- Keeps a swinging tail from sliding along its shaft toward the front bearing.
- Measured from the tail's front face: the bearing's face is at 5.9 mm.
- Total end play should be 0.2 to 0.3 mm, so that the bearings are never squeezed.
- Shaft: 5.99 mm. The bearing's inner ring is 8.2 mm across, with a slightly recessed shield round it up to 11 mm.
- Two soft cable cores curl loosely round it and move with every swing.
- Axial load: about 9 N, if the robot is dropped level at 3 g.
- Five a year; keep it light.

Length is the size that matters here: 5.9 less 0.25 of play gives 5.65 mm. It is turned from aluminium bar and faced to that length, which a lathe holds easily. The load is only 9 N, so steel would just add weight.

The bore is 6.1 mm and slips over the shaft by hand. Outside it is 9 mm, smooth and round, so the cable has no edge to rub on. At the bearing's end both edges are chamfered 0.3. The face is then 8.4 mm across: it pushes on the inner ring, and what little stands past the ring lies over the recessed shield without touching it.

The part in build123d (millimetres):

```python
"""Pivot spacer."""

from build123d import *

UP = (Align.CENTER, Align.CENTER, Align.MIN)
LEAD_IN = 0.3
GEAR_Z = 2
GEAR_T = 5
TAIL_Z = GEAR_Z + GEAR_T
ROOT_T, SHANK_T, SEAT_T = 5, 8, 3  # depths
ROOT_FRONT, SHANK_FRONT, SEAT_FRONT = (TAIL_Z + t for t in (ROOT_T, SHANK_T, SEAT_T))
HOUSE_H = 22
HOUSE_FLOOR = 3
FLOOR_Z = HOUSE_H - HOUSE_FLOOR
BEARING_FLANGE_T = 1.1
COLLAR_D = 9
END_PLAY = 0.25
SPACER_L, SPACER_BORE = FLOOR_Z - BEARING_FLANGE_T - ROOT_FRONT - END_PLAY, 6.1


def rims(part, diameter, *heights):
    """The circular edges of one diameter at the given heights."""
    return [e for e in part.edges().filter_by(GeomType.CIRCLE) if abs(2 * e.radius - diameter) < 1e-4 and any(abs(e.arc_center.Z - z) < 1e-4 for z in heights)]


with BuildPart() as spacer:
    Cylinder(COLLAR_D / 2, SPACER_L, align=UP)
    Hole(SPACER_BORE / 2)
    chamfer(rims(spacer, SPACER_BORE, SPACER_L) + rims(spacer, COLLAR_D, SPACER_L), LEAD_IN)

result = spacer.part
```
